A machine picks up M2 screws by suction and sets them on a housing. This part touches the screw.

- Screw: head up to 4.0 across and 1.6 high, shank downward. It must hang straight.
- Suction is 0.7 bar under room pressure.
- A bit with a 3 mm neck turns inside and must reach the screw's recess.
- Above, it is held in a steel carrier by a 5.00 mm bore, 7 deep. The carrier is 6.9 across.
- A clamping plate surrounds the screw field. Its top lies 20 mm above the housing, and the carrier must stay above it.
- A spring presses with up to 15 N.
- 200 a year, and spares.

To keep the carrier above the plate, the tube stands out 23.4 mm, 3.4 more than the plate's height. With the 7 mm in the carrier it is 30.4 long. Only its 5 mm then enters the plate's window, so screws can lie close to the edge.

The bore is 3.6 mm: 0.3 round the neck for air and play. A pocket 4.2 across and 2 deep takes the whole head, and the step above it keeps the head square. Suction on the bore is 0.07 x 10.2 = 0.7 N, hundreds of times the screw's weight.

The outside is 5.03 over the full length, so one diameter serves as press fit and as tube. Walls are 0.7 mm and 0.4 at the pocket. There 15 N makes 2.5 MPa, but a sideways knock could bend it; stainless 303 stands that better than aluminium. It is turned from bar.

The part in FreeCAD (millimetres):

```python
"""Nozzle, tip down. z = 0 lies up in the machine, 90 above the tip."""

import FreeCAD as App
import Part
from FreeCAD import Vector

PRESS = 0.02
THREAD_L = 6
THREAD_CORE = 2.6
SLEEVE_END = -44
HOLDER_Z = SLEEVE_END - THREAD_L - THREAD_CORE
STEM_L = 14
NOZZLE_D, NOZZLE_BORE, NOZZLE_SEAT, NOZZLE_TIP, NOZZLE_POCKET = 5, 3.6, 7, -90, (4.2, 2)

d = NOZZLE_D + 1.5 * PRESS
top, (pocket_d, pocket_h) = HOLDER_Z - STEM_L + NOZZLE_SEAT, NOZZLE_POCKET
tip = Vector(0, 0, NOZZLE_TIP)

nozzle = Part.makeCylinder(d / 2, top - NOZZLE_TIP, tip)
top_edges = [e for e in nozzle.Edges if abs(e.CenterOfMass.z - top) < 0.01]
nozzle = nozzle.makeChamfer(0.3, top_edges)
nozzle = nozzle.cut(Part.makeCylinder(NOZZLE_BORE / 2, top - NOZZLE_TIP, tip))
nozzle = nozzle.cut(Part.makeCylinder(pocket_d / 2, pocket_h, tip))

result = nozzle
Part.show(result)
```
